The gland closes a cylinder's rod end, guides and seals its 40 mm rod, and carries the 38 kg unit on a machine. Distances run back from the machine's face. 300 a year.
- Machine: four M10 on an 85 mm circle; 110 mm register, 8 mm deep.
- Collar: front at 34 mm, M95 x 2 thread to 51.5 mm, bores of 92 mm (58–86 mm) and 90 mm (from 89 mm).
- Oil at up to 9 MPa enters through the collar's top at 78 mm and feeds the rod side.
- Inner tube: 63 mm bore, starting at 103.5 mm.
- The piston stops at 118 mm with up to 34.6 kN. It must restart against 11.2 kN with 7.5 MPa.
- Gas at up to 0.8 MPa fills the space between tube and barrel behind 102 mm. Its M8 x 1 charge valve, 13 mm high, must be reached from the side with the unit mounted.

Thread, spigots, bore and seal grooves must share one axis, so they are turned in one chucking from C45. O-rings with backup rings seal on 92, 90 and 63 mm. Between the first two, a groove carries the oil round to two 6 mm ways, so the angle at which the thread tightens does not matter to the oil.

Wiper and U-cup sit in front. Two 10 mm guide bands lie behind them, wet with oil.

A flat stop face would keep oil off most of the piston. Two crossed channels, 33 mm wide and 1 mm deep, leave four pads of 160 mm² in all: 216 MPa at the worst load, under the steel's 275.

The charge valve stands in a 19 mm pocket in the rim, 21 mm back, its top 1 mm below the surface. A 5 mm way drilled from the front passes under it, and a second one slants out by 9 degrees to the gas space. A taper plug shuts the drilling's mouth.

The model, in CadQuery:

```python
"""Gland."""

import math
import cadquery as cq


class Thread:
    def __init__(self, d, pitch, core):
        self.d, self.pitch, self.core = d, pitch, core


M10 = Thread(10, 1.5, 8.5)
M8F = Thread(8, 1, 7)
M95F = Thread(95, 2, 93)


class Groove:
    def __init__(self, z, width, d):
        self.z, self.width, self.d = z, width, d


class Step:
    """One tool's share of a hole; depth is that of its full diameter, from the mouth."""

    def __init__(self, kind, d, depth):
        self.kind, self.d, self.depth = kind, d, depth


class Holes:
    def __init__(self, name, way, mouths, steps):
        self.name, self.way, self.mouths, self.steps = name, way, mouths, steps


FRONT = (0, 0, -1)
TOP = (0, 1, 0)
BOTTOM = (0, -1, 0)
FAR = (1, 0, 0)
slip = 0.05
free = 0.2
lead_in = 0.4
drill_point = 118


def drill(d, depth):
    return [Step("drill", d, depth)]


def flat(d, depth):
    return [Step("flat", d, depth)]


def countersink(d, floor=0):
    return [Step("sink", d + 2 * lead_in, floor)]


def tapped(thread, depth, drilled=None):
    return drill(thread.core, drilled or depth + 2 * thread.pitch) + [Step("tap", thread.d, depth)]


def on_face(z, *places):
    return [(x, y, z) for x, y in places]


def on_circle(d, *angles):
    return [(d / 2 * math.cos(math.radians(angle)), d / 2 * math.sin(math.radians(angle))) for angle in angles]


def radial(name, way, d, z, steps):
    """A hole that enters a round piece of diameter d at station z."""
    return Holes(name, way, [(way[0] * d / 2, way[1] * d / 2, z)], steps)


def ring_groove(z, d, cord, backup=0):
    """The groove of an O-ring that seals on diameter d; backup is the width of a backup ring beside it."""
    depth, width = {1: (0.75, 1.4), 1.5: (1.25, 2), 2: (1.5, 2.8), 3: (2.5, 4)}[cord]
    return Groove(z, width + backup, d - 2 * depth)


bore = 63
rod_d = 40
collar_d = 110
tube_stock, barrel_bore = 73, 90  # the gas space lies between these
tube_d = tube_stock - 0.2
gland_head = 34
gland_len = 118
gland_shoulder = 102
band_width = 10
band_thickness = 1.5
backup_width = 1.5
gland_land, gland_thread_end, gland_bore, oil_way, oil_way_z, oil_groove = 92, 50, rod_d + 0.5, 46, 68, Groove(66, 22, 86)
port_z = 44
stop_gap, stop_height = 33, 1  # two crossed channels leave four stop pads, so that oil gets behind the seated piston
gland_outside = [(0, collar_d, 3), (gland_head, collar_d, 0.5), (gland_head, M95F.d), (gland_thread_end - 1.5, M95F.d), (gland_thread_end, gland_land - free),
                 (oil_groove.z, gland_land - free), (oil_groove.z, barrel_bore - free), (gland_shoulder, barrel_bore - free, 1), (gland_shoulder, bore - slip), (gland_len, bore - slip, 1.5)]
gland_inside = [(0, rod_d + 5.5, 0.5), (4, rod_d + 5.5), (4, gland_bore), (oil_way_z, gland_bore, 1), (oil_way_z, oil_way), (gland_len, oil_way, 1.5)]
gland_rings = [ring_groove(z, d, 3, backup=backup_width) for z, d in ((58.5, gland_land), (93, barrel_bore), (109, bore))]
gland_grooves = [Groove(gland_head, 3.5, M95F.d - 3), oil_groove, *gland_rings]
wiper_groove = Groove(2, 5, rod_d + 8)
cup_groove = Groove(14, 9.5, rod_d + 10)
gland_bands = [Groove(z, band_width + 0.2, rod_d + 2 * band_thickness) for z in (32, 50)]
charge_z, gas_pocket, gas_pocket_edge, gas_recess = 21, 19, 1.3, 14
gas_d, gas_inner_r, gas_outer_r, gas_slant, gas_plug_sink = 5, 31, 38.5, 9, 2
gas_heading = cq.Vector(math.sin(math.radians(gas_slant)), 0, math.cos(math.radians(gas_slant)))
gas_run = (gas_outer_r - gas_inner_r) / gas_heading.x
gas_mouth = cq.Vector(gas_outer_r, 0, gland_shoulder)
gas_knee = gas_mouth - gas_heading * gas_run
charge_port = radial("Gas charge port", FAR, collar_d, charge_z, [Step("sink", gas_pocket + 2 * gas_pocket_edge, 0)] + flat(gas_pocket, gas_recess)
                     + tapped(M8F, gas_recess + 9.5, gas_recess + 11) + countersink(M8F.d, gas_recess))
gas_way = Holes("Gas way", FRONT, on_face(0, (gas_inner_r, 0)), tapped(M8F, gas_plug_sink + 9.5) + countersink(M8F.d) + drill(gas_d, math.ceil(gas_knee.z)))
slanted_way = Holes("Slanted gas way", gas_heading.toTuple(), [(gas_mouth + gas_heading).toTuple()], drill(gas_d, math.ceil(gas_run) + 1))
mount_circle, mount_depth = 85, 20
mount_holes = Holes("Mounting holes", FRONT, on_face(0, *on_circle(mount_circle, 45, 135, 225, 315)), tapped(M10, mount_depth) + countersink(M10.d))
gland_holes = [charge_port, mount_holes, gas_way, slanted_way,
               Holes("Spanner holes", FRONT, on_face(0, (0, 40), (0, -40)), drill(8, 8)),
               *[radial("Oil way", way, gland_land, gland_head + port_z, drill(6, 26)) for way in (TOP, BOTTOM)]]


def half_section(outside, inside):
    """The half section of a turned piece, with its chamfers."""
    corners = [*outside, *reversed(inside)]
    points = [cq.Vector(d / 2, z, 0) for z, d, *_ in corners]
    outline = []
    for i, (_, _, *edge) in enumerate(corners):
        corner = points[i]
        if edge:
            neighbours = (points[i - 1], points[(i + 1) % len(points)])
            outline += [corner + (p - corner).normalized() * edge[0] for p in neighbours]
        else:
            outline.append(corner)
    return cq.Workplane("XZ").polyline([(p.x, p.y) for p in outline]).close()


def cut_grooves(body, grooves, mouth=0):
    """Cut grooves that open toward the diameter mouth, or toward the bore if it is 0."""
    for groove in grooves:
        section = cq.Workplane("XY", origin=(0, 0, groove.z)).circle(groove.d / 2)
        if mouth:
            section = section.circle(mouth / 2)
        body = body.cut(section.extrude(groove.width))
    return body


def hole_shape(steps):
    """The room of a stepped hole, from its mouth down -Z."""
    room = cq.Workplane("XZ")
    for step in steps:
        r, depth = step.d / 2, step.depth
        point = {"drill": r / math.tan(math.radians(drill_point / 2)), "sink": r}.get(step.kind, 0)
        outline = [(0, 0), (0, -depth - point), (r, -depth)]
        if depth > 0:
            outline.append((r, 0))
        room = room.polyline(outline).close().revolve(360, (0, 0, 0), (0, 1, 0))
    return room.val()


def cut_holes(body, table):
    for holes in table:
        room = hole_shape(holes.steps)
        for mouth in holes.mouths:
            place = cq.Plane(origin=mouth, normal=holes.way).location
            body = body.cut(cq.Workplane(obj=room.moved(place)))
    return body


def stop_channels(z):
    """All that lies between the four pads of an end stop."""
    top = cq.Workplane("XY", origin=(0, 0, z))
    return top.rect(tube_d, stop_gap).extrude(-stop_height).union(top.rect(stop_gap, tube_d).extrude(-stop_height, combine=False))


gland = half_section(gland_outside, gland_inside).revolve(360, (0, 0, 0), (0, 1, 0))
gland = cut_grooves(gland, gland_grooves, M95F.d + 1)
gland = cut_grooves(gland, [wiper_groove, cup_groove, *gland_bands])
gland = gland.cut(stop_channels(gland_len))
gland = cut_holes(gland, gland_holes)

result = gland
```
